Design the top closure of a screw jack. It carries the upper bearing and seal of an upright rotating sleeve, and it stops the travelling nut. Heights are from the housing's top face, upward positive.

- Housing: 68 mm bore, six M6 threads on an 80 mm circle. A shim of 0.8 mm nominal lies on the face.
- Bearing cup: 55 mm outside, 13 mm wide, its back at -6; the shoulder behind it may close in to 48 mm.
- Seal 28 x 47 x 7, air side at +12, on a 28 mm track.
- Nut: end ring 25 to 39 mm in diameter, to be stopped at +19.

If the nut runs onto the stop, the bearing pushes up with 25 kN while the nut pushes down with the same. Grease must reach the bearing and seal from outside. Dust and coolant mist; 600 a year.

The stop load closes inside this piece, from the bearing shoulder up to the nut, so the screws hardly feel it. Ductile iron takes that squeeze, and at 600 a year a sand casting saves cutting the stepped shape from solid.

A 67.93 mm spigot centres it in the housing, with an O-ring groove at -8. The 92 mm flange is 8 mm thick and has six 6.6 mm holes. Above it a 60 mm boss rises to +19, with a 2 mm fillet at its root.

The boss closes in to a 37 mm bore over the seal. That lip is 7 mm thick, so 25 kN shears it at 25,000 / (π x 47 x 7) = 24 MPa. The nut meets it only on a narrow ring, which is acceptable for an emergency stop.

An M5 port in the rim leads through a 3 mm duct to the space between bearing and seal. Bearing seat and spigot are turned in one chucking, so they run true.

The part in CadQuery (millimetres):

```python
"""Cap. Z points up from 0 at the housing's underside, 113 mm below the top face from which the brief measures."""

import math
import cadquery as cq

AXIS_Z = 60
SHIM = 0.8
GROOVE_W = 2.5
GROOVE_DEEP = 1.55
HOUSING_H = 113
TOP_BORE = 68
CAP_D, CAP_T, CAP_BOSS, CAP_TOP, CAP_BORE, CAP_CIRCLE, CAP_FILLET = 92, 8, 60, 132, 37, 80, 2
CAP_Z = HOUSING_H + SHIM
CAP_GROOVE, CAP_PLAY = 105, 0.07
NIPPLE_TURN, NIPPLE_THREAD, NIPPLE_DEEP, NIPPLE_DUCT = 105, 5, 8, 3  # a nipple at the back of the rim feeds the upper bearing and seal
TAPER_OD, TAPER_T, TAPER_CUP, TAPER_SHOULDER = 55, 17, 13, 48  # 32006: outside, width, the cup's width and its shoulder
SPAN = 30
CUP_HIGH = AXIS_Z + SPAN + TAPER_T
MAIN_SEAL = (28, 47, 7)  # shaft, outside and width
HIGH_SEAL_Z = 125
CLEAR = {4: (4.5, 7.5), 5: (5.5, 9), 6: (6.6, 11)}  # clearance hole and counterbore


def disc(d, low, high):
    return cq.Workplane("XY", origin=(0, 0, low)).circle(d / 2).extrude(high - low)


def o_ring_groove(spigot, at):
    return (
        cq.Workplane("XY", origin=(0, 0, at - GROOVE_W / 2))
        .circle(spigot / 2)
        .circle(spigot / 2 - GROOVE_DEEP)
        .extrude(GROOVE_W)
    )


CAP_LOW = CUP_HIGH - TAPER_CUP
NIPPLE_Z = CAP_Z + CAP_T / 2
CAP_INSIDE = [
    (0, CAP_TOP),
    (CAP_BORE, CAP_TOP),
    (CAP_BORE, HIGH_SEAL_Z),
    (MAIN_SEAL[1], HIGH_SEAL_Z),
    (MAIN_SEAL[1], NIPPLE_Z + 2),
    (TAPER_SHOULDER, NIPPLE_Z + 1),
    (TAPER_SHOULDER, CUP_HIGH),
    (TAPER_OD, CUP_HIGH),
    (TAPER_OD, CAP_LOW + 0.5),
    (TAPER_OD + 2 * 0.5, CAP_LOW),
    (0, CAP_LOW),
]  # (diameter, z) corners
nipple_way = cq.Vector(math.cos(math.radians(NIPPLE_TURN)), math.sin(math.radians(NIPPLE_TURN)), 0)
NIPPLE = cq.Plane(
    origin=nipple_way * (CAP_D / 2) + cq.Vector(0, 0, NIPPLE_Z),
    xDir=(0, 0, 1),
    normal=nipple_way,
)

spigot = disc(TOP_BORE - CAP_PLAY, CAP_LOW, CAP_Z).faces("<Z").edges().chamfer(1)
rim = disc(CAP_D, CAP_Z, CAP_Z + CAP_T).edges("%CIRCLE").chamfer(0.3)
boss = disc(CAP_BOSS, CAP_Z + CAP_T, CAP_TOP).faces(">Z").edges().chamfer(0.7)
inside = (
    cq.Workplane("XZ")
    .polyline([(d / 2, z) for d, z in CAP_INSIDE])
    .close()
    .revolve(360, (0, 0, 0), (0, 1, 0))
)

cap = (
    rim.union(spigot)
    .union(boss)
    .edges("%CIRCLE")
    .filter(lambda e: abs(e.radius() - CAP_BOSS / 2) < 0.01 and e.Center().z < CAP_Z + CAP_T + 0.01)
    .fillet(CAP_FILLET)
    .cut(inside)
    .cut(o_ring_groove(TOP_BORE, CAP_GROOVE))
)
cap = (
    cap.copyWorkplane(cq.Workplane("XY", origin=(0, 0, CAP_Z + CAP_T)))
    .polarArray(CAP_CIRCLE / 2, 0, 360, 6)
    .hole(CLEAR[6][0], CAP_T)
)
cap = cap.copyWorkplane(cq.Workplane(NIPPLE)).cboreHole(NIPPLE_DUCT, NIPPLE_THREAD, NIPPLE_DEEP, CAP_D / 2)

result = cap
```
